Datum: the robot's centre plane and the rear face of the bow rail; y runs astern.

- The plate fills part of the upper frame ring and is welded to the bow rail and to side rails whose inner faces are at x ±267.
- A sonar 122 mm wide stands on it: M5 screws at x ±40, y 26 and 66. Its lead drops at x -24, y 48, with a plug up to 22 mm across.
- Two thrusters hang below, centred at x ±168, y 150. Each has four M5 threads, 34 mm apart along its axis and 28 across; the axes run astern and outboard at 45°. Each pushes 118 N, 75 mm below the plate.
- A foam float lies flat on top, held by M6 bolts at x ±235, y 112, about 100 N each.
- Sea water; 30 a year.

One flat plate carries all three neighbours, so I laser-cut it from 6.35 mm 5052, which welds well and resists sea water. The screw holes for sonar and thrusters are drilled in a jig.

It is T-shaped. A tongue 124 mm wide carries the sonar and reaches the bow rail. A crossbar 98 mm deep runs between the side rails and carries the thrusters and float bolts. The two inner corners have 15 mm radii. The edges stop 0.1 mm short of the rails for fitting.

The float lies on the thruster screws, so their 5.5 mm holes are countersunk to 11.2 mm. The sonar's lead gets a 26 mm hole, which passes its plug. A thruster's moment is only 118 N x 75 mm = 9 N m. A 200 x 50 mm slot lies across the middle, between the thrusters.

The model, in FreeCAD:

```python
"""Bow plate. z = 0 is its underside, and y runs astern as in the brief, but the bow rail's rear face is at y = -530."""

import FreeCAD as App
import Part
from FreeCAD import Vector

SIDES = (1, -1)
UP = Vector(0, 0, 1)
DOWN = Vector(0, 0, -1)
CLEAR = {3: 3.4, 4: 4.5, 5: 5.5, 6: 6.6, 8: 9, 10: 11, 12: 12.5}
TUBE = 30
RAIL_X = 282
BOW_Y = -545
PLATE, WELD_GAP = 6.35, 0.1
INSIDE = RAIL_X - TUBE / 2
BOW_PLATE_Y = (-440, -342)
TONGUE_HALF = 62
LEAD_HOLE = 26  # a sensor's lead passes it with its plug on
FLOAT_BOLT_X = 235
FLOAT_BOLT_Y = (-418, 442)
SURGE_X, SURGE_Y = 168, (-380, 405)
PAD_HOLES = (28, 34)
SONAR_Y = -512
SONAR_SCREWS = [(-40, 8), (40, 8), (-40, 48), (40, 48)]
SONAR_LEAD = (-24, 30)


def both(*points):
    """Each point and its twin on the other side."""
    return [(s * p[0], *p[1:]) for s in SIDES for p in points]


def symmetric(*points):
    """A closed outline from its right half."""
    return [*points, *[(-x, y) for x, y in reversed(points)], points[0]]


def grid(width, length):
    return both((width / 2, -length / 2), (width / 2, length / 2))


def drill(d, places):
    return [Part.makeCylinder(d / 2, PLATE, Vector(x, y, PLATE), DOWN) for x, y in places]


def slot(length, width, y):
    r = width / 2
    x = length / 2 - r
    edges = [
        Part.LineSegment(Vector(-x, y - r, 0), Vector(x, y - r, 0)).toShape(),
        Part.Arc(Vector(x, y - r, 0), Vector(x + r, y, 0), Vector(x, y + r, 0)).toShape(),
        Part.LineSegment(Vector(x, y + r, 0), Vector(-x, y + r, 0)).toShape(),
        Part.Arc(Vector(-x, y + r, 0), Vector(-x - r, y, 0), Vector(-x, y - r, 0)).toShape(),
    ]
    return Part.Face(Part.Wire(edges)).extrude(Vector(0, 0, PLATE))


HALF = TUBE / 2
SURGE_PLACES = [App.Placement(Vector(s * SURGE_X, SURGE_Y[0], 0), App.Rotation(UP, -45 * s)) for s in SIDES]
PAD_POINTS = [Vector(u, v, 0) for u, v in grid(*PAD_HOLES)]
SURGE_SCREWS = [tuple(place.multVec(point))[:2] for place in SURGE_PLACES for point in PAD_POINTS]

half, bow = INSIDE - WELD_GAP, BOW_Y + HALF + WELD_GAP
outline = symmetric((TONGUE_HALF, bow), (TONGUE_HALF, BOW_PLATE_Y[0]), (half, BOW_PLATE_Y[0]), (half, BOW_PLATE_Y[1]))
part = Part.Face(Part.makePolygon([Vector(x, y, 0) for x, y in outline])).extrude(Vector(0, 0, PLATE))
corners = [
    e for e in part.Edges
    if abs(abs(e.CenterOfMass.x) - TONGUE_HALF) < 0.01 and abs(e.CenterOfMass.y - BOW_PLATE_Y[0]) < 0.01
]
part = part.makeFillet(15, corners)

holes = drill(CLEAR[6], both((FLOAT_BOLT_X, FLOAT_BOLT_Y[0])))
holes += drill(LEAD_HOLE, [(SONAR_LEAD[0], SONAR_Y + SONAR_LEAD[1])])
holes.append(slot(200, 50, sum(BOW_PLATE_Y) / 2))
holes += drill(CLEAR[5], SURGE_SCREWS)
holes += drill(CLEAR[5], [(x, SONAR_Y + y) for x, y in SONAR_SCREWS])
part = part.cut(holes)

countersink = 11.2
part = part.cut([
    Part.makeCone(countersink / 2, 0, countersink / 2, Vector(x, y, PLATE), DOWN) for x, y in SURGE_SCREWS
])

result = part
Part.show(result)
```
